Needed: the screw that enters the cork and pulls it, for a household corkscrew, 200,000 a year.

Everything is measured down from the lower face of the shaft that drives it.
- The shaft has a socket 13 mm deep: a 4 mm hole with two opposite grooves, 5.9 mm across them and 1.2 mm wide. A 2.5 mm pin crosses it 9.5 mm up, square to the grooves' plane. Floor and grooves locate the worm; the two pin holes can each be 0.1 mm out.
- With the tool set on a bottle, a flush cork may lie as near as 57.3 mm.
- It is fed through a 10.85 mm bore at assembly.
- Clockwise turning drives it in. A total feed of 43 mm should take no more than six turns.
- Corks are 38 to 49 mm long, in an 18.5 mm neck; thick wire splits them.
- Loads: 600 N pull; about 1 N·m to screw in, 3 N·m at worst.
- It is rinsed and put away damp.

The point stops at 57 mm, just short of the nearest cork. A pitch of 8.5 mm feeds 43 mm in 5.1 turns. The coil is 9.5 mm outside, so it passes the bore, and leaves a 3.5 mm open core for the cork to fill.

I use stainless 420 wire of 3 mm, flattened, pierced and coiled soft, then hardened, ground to a needle on the line of the coil, and given a non-stick coat. At 600 N the nominal shear is 16 × 600 × 3.25/(π × 3³) = 370 MPa, with about twice that on the inner fibre, so the pull needs a test.

The top is hammered to a tang 5.9 × 1.6 mm that fills the grooves, widened as asked below. Its hole is 2.9 mm, so the pin clears it by 0.2 mm all round and does not strike a hardened edge when the holes are out.

The flat blade below the socket is the weak spot. At 1.2 mm thick, to suit the grooves in the brief, it begins to yield near 2 N·m. That covers normal use twice over, but misses the 3 N·m by a third. So tang and blade are 1.6 mm thick at the same width, which holds to about 3.4 N·m. This takes 9.4 mm² of metal where the wire has 7.1 mm², so the end of the wire is upset to 3.5 mm before it is hammered. I ask the shaft's designer to widen the two grooves from 1.2 to 1.6 mm; without that the tang doesn't go in.

The part in FreeCAD (millimetres):

```python
"""Worm."""

import math

import FreeCAD as App
import Part
from FreeCAD import Vector

PIN_X = -9.5
WIRE_D, COIL_R, COIL_PITCH, COILS = 3, 3.25, 8.5, 5.25  # a stout wire, for the torque in its flat blade
POINT_X, POINT_L, POINT_SIDE = 57, 2.8, 1.6  # the last half turn tapers to a needle, which stops short of the nearest cork
FLAT_T, FLAT_W, FLAT_EDGE = 1.6, 1.96 * WIRE_D, 0.05  # the tang, hammered flat from an end upset to 3.5
FLAT_TO, FLAT_BLEND, SHANK_OUT = 2.5, 1.2 * WIRE_D, 6.5  # the blade runs out into the wire over a short way
TANG_L, TANG_HOLE_D = 13, 2.9  # the hole clears the pin while floor and grooves of the socket place the tang
LEAD_IN = [(62.6, 148.7), (148.7, 62.6)]  # bend, then turn, from the shank into the coil


def rounded_rectangle(x, width, height, radius):
    """A wire across the X axis, width along Y and height along Z."""
    arcs = []
    for start, y, z in [(0, 1, 1), (90, -1, 1), (180, -1, -1), (270, 1, -1)]:
        centre = Vector(x, y * (width / 2 - radius), z * (height / 2 - radius))
        angles = [math.radians(start + a) for a in (0, 45, 90)]
        arcs.append([centre + Vector(0, radius * math.cos(a), radius * math.sin(a)) for a in angles])
    edges = []
    for arc, following in zip(arcs, arcs[1:] + arcs[:1]):
        edges.append(Part.Arc(*arc).toShape())
        edges.append(Part.LineSegment(arc[2], following[0]).toShape())
    return Part.Wire(edges)


def worm_shank():
    """The pierced tang and the blade, which runs out into the round wire."""
    flat = rounded_rectangle(FLAT_TO, FLAT_W, FLAT_T, FLAT_EDGE)
    end = rounded_rectangle(FLAT_TO + FLAT_BLEND, WIRE_D + FLAT_EDGE, WIRE_D + FLAT_EDGE, WIRE_D / 2)
    blend = Part.makeLoft([flat, end], True)
    tang = Part.Face(flat).extrude(Vector(-TANG_L - FLAT_TO, 0, 0))
    neck = Part.makeCylinder(
        WIRE_D / 2, SHANK_OUT - FLAT_TO - FLAT_BLEND, Vector(FLAT_TO + FLAT_BLEND, 0, 0), Vector(1, 0, 0)
    )
    hole = Part.makeCylinder(TANG_HOLE_D / 2, 2 * FLAT_T, Vector(PIN_X, 0, -FLAT_T))
    return blend.fuse(tang).fuse(neck).cut(hole)


worm = worm_shank()
section = Part.Wire(Part.makeCircle(WIRE_D / 2))
wire = App.Placement(Vector(SHANK_OUT, 0, 0), App.Rotation(Vector(0, 1, 0), 90))
for bend, turn in LEAD_IN:
    elbow = Part.Face(section).revolve(Vector(COIL_R, 0, 0), Vector(0, 1, 0), bend)
    elbow.Placement = wire
    worm = worm.fuse(elbow)
    wire = (
        wire
        * App.Placement(Vector(0, 0, 0), App.Rotation(Vector(0, 1, 0), bend), Vector(COIL_R, 0, 0))
        * App.Placement(Vector(0, 0, 0), App.Rotation(Vector(0, 0, 1), turn))
    )

helix = Part.makeHelix(COIL_PITCH, COILS * COIL_PITCH, COIL_R)
helix.Placement = wire * App.Placement(Vector(COIL_R, 0, 0), App.Rotation(Vector(0, 1, 1), 180))
section.Placement = wire
worm = worm.fuse(Part.Wire(helix).makePipeShell([section], True, True))

back, past, inner, outer = POINT_X - POINT_L, POINT_X + COIL_PITCH, COIL_R - POINT_SIDE, COIL_R + POINT_SIDE
outline = [(back, inner), (past, inner), (past, outer), (back, outer), (POINT_X, COIL_R), (back, inner)]
point = Part.Face(Part.makePolygon([Vector(x, 0, z) for x, z in outline])).revolve(
    Vector(0, 0, 0), Vector(1, 0, 0), 360
)

result = worm.cut(point)
Part.show(result)
```
